- Job: stiffen the 9.53 mm steel floor of a 600 kg rack-lifting robot across its width, near the front lift screw. That screw puts up to 5.5 kN on the floor, 57 mm ahead.
- Datum: the robot's centreline, on the floor's top face.
- It crosses two fore-and-aft ribs, 9.53 mm thick and 30 mm high, at 100 mm each side. Both have a 9.93 mm slot here, open at the top, with its bottom 15 mm up.
- Cables run along the floor, held 5 mm up: a 10 mm bundle 57 mm to the right, 11 and 8 mm ones about 72 and 50 mm to the left.
- A turning 60 mm flange overhangs it 134 mm to the right, its underside 36 mm up.
- A second cross member, 50 mm high, stands 303 mm behind. Together they should keep the lift's guide posts within 1 mrad of tilt.
- 300 a year, indoors.

The floor needs depth across its width, and the flange caps that depth at 36 mm. I make the rib 34 mm high, which leaves 2 mm under the flange.

It is laser-cut from 9.53 mm S235, the same plate as floor and ribs, and welded to both. It is 444 mm long, so it passes well beyond both ribs. Two slots from below, 9.93 mm wide and 15 mm high, halve it over them. Both members stay in one piece, and the 0.4 mm of play lets them drop together before welding.

Each cable opening is 40 mm wide and 21 mm high, centred 63 mm out. The bundles reach 16 mm up, so 5 mm stays free, and 13 mm of steel remains above. The upper corners of the openings have a 6 mm radius, to avoid a sharp notch. The outer top corners are cut back by 20 mm.

I estimate 0.6 mrad of post tilt with both cross members; that is to be tested.

CAD program (CadQuery, mm):

```python
"""Cross rib, drawn lying flat: y is the height above the floor's top face, z the thickness."""

import cadquery as cq

PLATE_T = 9.53
RIB_X = 100
HALVING = (PLATE_T + 0.4, 15)
CROSS_RIB_H = 34
CABLE_WAY_X, CABLE_WAY = 63, (40, 21)
ROCKER_X = 234
PIVOT_FLANGE = (28, 2)
END_PLAY = 0.25
LUG_X = ROCKER_X - PIVOT_FLANGE[1] - END_PLAY - PLATE_T

height = CROSS_RIB_H
corner = 20

half = LUG_X
halvings = (
    cq.Workplane("XY")
    .pushPoints([(-RIB_X, 0), (RIB_X, 0)])
    .rect(HALVING[0], 2 * HALVING[1])
    .extrude(PLATE_T)
)
cable_ways = (
    cq.Workplane("XY")
    .pushPoints([(-CABLE_WAY_X, 0), (CABLE_WAY_X, 0)])
    .rect(CABLE_WAY[0], 2 * CABLE_WAY[1])
    .extrude(PLATE_T)
    .edges("|Z")
    .fillet(6)
)

result = (
    cq.Workplane("XY")
    .box(2 * half, height, PLATE_T, centered=(True, False, False))
    .edges("|Z and >Y")
    .chamfer(corner)
    .cut(halvings)
    .cut(cable_ways)
)
```
